- Core of a robot's elbow stop: it holds a soft ring that the outer arm strikes, and gives the robot its lifting point.
- Datum: the cast aluminium arm's top face. Below it is a 24 mm socket, 40 mm deep.
- An M8 screw stands 13.4 mm up through the socket's floor.
- The ring lies on the face: bore 24 mm, outside 57 mm, 16 mm high. It must not climb off.
- A lifting eye bolt, M8 with a 13 mm shank, goes in from above and may be removed at any time without loosening the stop.
- Worst blow: 12 kN sideways (estimate), 11 mm above the face. Lifted mass: 41 kg.
- Dry indoor air. 1,000 a year.

A round part with everything on one axis is turned from bar. Free-cutting steel machines quickly and is strong enough: the blow bends the post with 12,000 × 11 = 132 N m at the socket's mouth and an estimated 180 N m just inside it, or 133 MPa on a 24 mm section. Zinc plating suits dry air.

The post is 23.96 mm across, a sliding fit that fills the socket. The socket takes the blow, and neither screw does.

Above the ring the post widens to a rim 40 mm across and 3 mm thick, which covers 8 mm of the ring all round and keeps it down.

Each end has its own M8 thread, 16 mm deep. The lower one holds the post, the upper one only the eye bolt, so taking the eye out leaves the stop tight. The threads stay apart in the 59 mm length.

The model, in FreeCAD:

```python
"""Eye seat. The post of the elbow's stop. Its socket takes a blow, a screw of its own holds it down, and the eye bolt only screws into its top."""

import math
import FreeCAD as App
import Part
from FreeCAD import Vector

LEAD_IN = 0.5  # chamfer of seats and spigots
SLIP = 0.04
PITCH = {3: 0.5, 4: 0.7, 5: 0.8, 6: 1, 8: 1.25, 10: 1, 12: 1, 16: 1, 40: 1.5}  # fine from M10 on
DRILL_POINT = 140
BUMPER_HEIGHT = 16
SEAT_POST = 24
SEAT_RIM = 40
SEAT_RIM_THICK = 3
SEAT_SINK = 40
SEAT_THREAD = 16


def tan(degrees):
    return math.tan(math.radians(degrees))


def upper(z, x=0):
    """A face that looks up."""
    return App.Placement(Vector(x, 0, z), App.Rotation())


def under(z, x=0):
    """A face that looks down."""
    return App.Placement(Vector(x, 0, z), App.Rotation(Vector(1, 0, 0), 180))


def turned(*profile):
    """A solid of revolution about z, from points (radius, z)."""
    points = [Vector(r, 0, z) for r, z in profile]
    face = Part.Face(Part.makePolygon(points + points[:1]))
    return face.revolve(Vector(0, 0, 0), Vector(0, 0, 1), 360)


def tapped(face, d, depth):
    """What a blind tapped hole takes away below its face."""
    r, core = d / 2, (d - PITCH[d]) / 2
    end = -depth - 2 * PITCH[d]
    tool = turned((0, 0), (r, 0), (r, -depth), (core, -depth), (core, end), (0, end - core / tan(DRILL_POINT / 2)))
    return tool.transformed(face.toMatrix())


post, rim, top = (SEAT_POST - SLIP) / 2, SEAT_RIM / 2, BUMPER_HEIGHT + SEAT_RIM_THICK
seat = turned(
    (0, -SEAT_SINK),
    (post - LEAD_IN, -SEAT_SINK),
    (post, LEAD_IN - SEAT_SINK),
    (post, BUMPER_HEIGHT),
    (rim, BUMPER_HEIGHT),
    (rim, top - 1),
    (rim - 1, top),
    (0, top),
)
seat = seat.cut(tapped(under(-SEAT_SINK), 8, SEAT_THREAD))  # screw thread
seat = seat.cut(tapped(upper(top), 8, SEAT_THREAD))  # eye thread

result = seat
Part.show(result)
```
